Two nipper blades swing on this pivot, which must keep them together as one replaceable unit.
- Blades: two hardened laps, each with a 9 mm bore and ground to 4.07 mm, 8.14 mm together. Each has a 14.6 mm seat on its outer face, with an R0.5 corner. On the head side the bore is chamfered to 10.8 mm.
- End play wanted: 0.06 mm.
- Collar on the far side: 14 mm diameter, 2 mm thick, 7.05 mm bore, chamfered 0.3 mm on its inner face and countersunk at 90° to 9.4 mm on its outer face. It must be fixed for good.
- Cheeks of the tool: 12.3 mm apart. A bolt draws them onto this part and the collar, never onto the blades, which are 11.9 mm thick.
- The M4 bolt passes along the axis.
- Loads at each cut: 2.4 kN across the pivot and 3 kN prising the blades apart; 7° swing each way.
- 1,000 a year.

One end must be soft enough to spread, while the rest needs a hard running surface. C10C allows both: the rivet is turned, case-hardened except at its end, and ground.

The journal is 8.96 mm, with a 4.1 mm hole for the bolt. From head to shoulder the grip is 8.2 mm, held within a band of 0.008 mm, which gives 0.06 mm of play over the laps. The 14 mm head is 2 mm thick. With the collar it makes 12.2 mm over all, so the cheeks clamp metal that does not turn.

The prising force bends the head, so its root has an R1 radius, which the bore's chamfer clears and which runs into a shallow grinding undercut. The head's own edge is chamfered 0.3 mm to clear the corner of the blade's seat.

At the far end a 7 mm spigot passes through the collar and is flared to 9 mm, 0.2 mm below its face. The shoulder, not the flare, sets the collar's position.

The model, in CadQuery:

```python
"""Rivet. As set; before setting, the metal of the flare stands out as plain tube."""

import cadquery as cq

EDGE = 0.3  # edge break and small lead-in
UNDERCUT_W, UNDERCUT_DEPTH = 1.2, 0.15  # run-out for the grinding wheel
BLADE_T = 11.9
RIVET_PROUD = 0.15  # each side, so that the nut clamps the rivet and leaves the halves free
SET_T = BLADE_T + 2 * RIVET_PROUD
BOLT_HOLE_D = 4.1
JOURNAL_D, JOURNAL_PLAY = 9, 0.04  # both halves turn on the hollow rivet
RIVET_HEAD_D, RIVET_HEAD_H = 14, 2  # head and collar alike; each cut prises them apart with 3 kN
RIVET_ROOT_R, RIVET_UNDERCUT_W = 1, 1.7  # under the head, which the prising force bends
GRIP_L = SET_T - 2 * RIVET_HEAD_H  # from the head to the shoulder that seats the collar
SPIGOT_D, FLARE_H, FLARE_SUNK = 7, 1, 0.2  # the rivet's soft end, flared in the collar below its face


def undercut(shoulder, radius, way, width=UNDERCUT_W):
    """Run-out of a ground seat that leaves its shoulder that way, as (place on the axis, radius)."""
    floor = radius - UNDERCUT_DEPTH
    return [(shoulder, floor), (shoulder + way * (width - UNDERCUT_W / 2), floor), (shoulder + way * width, radius)]


flared = True

bore, journal, head, spigot = BOLT_HOLE_D / 2, (JOURNAL_D - JOURNAL_PLAY) / 2, RIVET_HEAD_D / 2, SPIGOT_D / 2
top, neck, low = SET_T / 2, GRIP_L / 2, FLARE_SUNK - SET_T / 2
if flared:
    foot = [(spigot, low + FLARE_H), (spigot + FLARE_H, low), (bore + FLARE_H, low), (bore, low + FLARE_H)]
else:
    low -= FLARE_H**2 / (spigot + bore) + EDGE**2 / (spigot - bore)
    foot = [(spigot, low + EDGE), (spigot - EDGE, low), (bore + EDGE, low), (bore, low + EDGE)]

outline = [
    (bore, top - EDGE), (bore + EDGE, top), (head - EDGE, top), (head, top - EDGE),
    (head, neck + EDGE), (head - EDGE, neck),  # clears the radius in the blade's seat
    *((r, z) for z, r in undercut(neck, journal, -1, RIVET_UNDERCUT_W)),
    (journal, -neck), (spigot, -neck), *foot,
]
section = (
    cq.Sketch()
    .polygon([*outline, outline[0]])
    .vertices(cq.selectors.NearestToPointSelector((journal, neck, 0)))
    .fillet(RIVET_ROOT_R)
    .reset()
    .vertices(cq.selectors.NearestToPointSelector((spigot, -neck, 0)))
    .fillet(EDGE)
    .reset()
)
rivet = cq.Workplane("XZ").placeSketch(section).revolve(360, (0, 0, 0), (0, 1, 0))

result = rivet
```
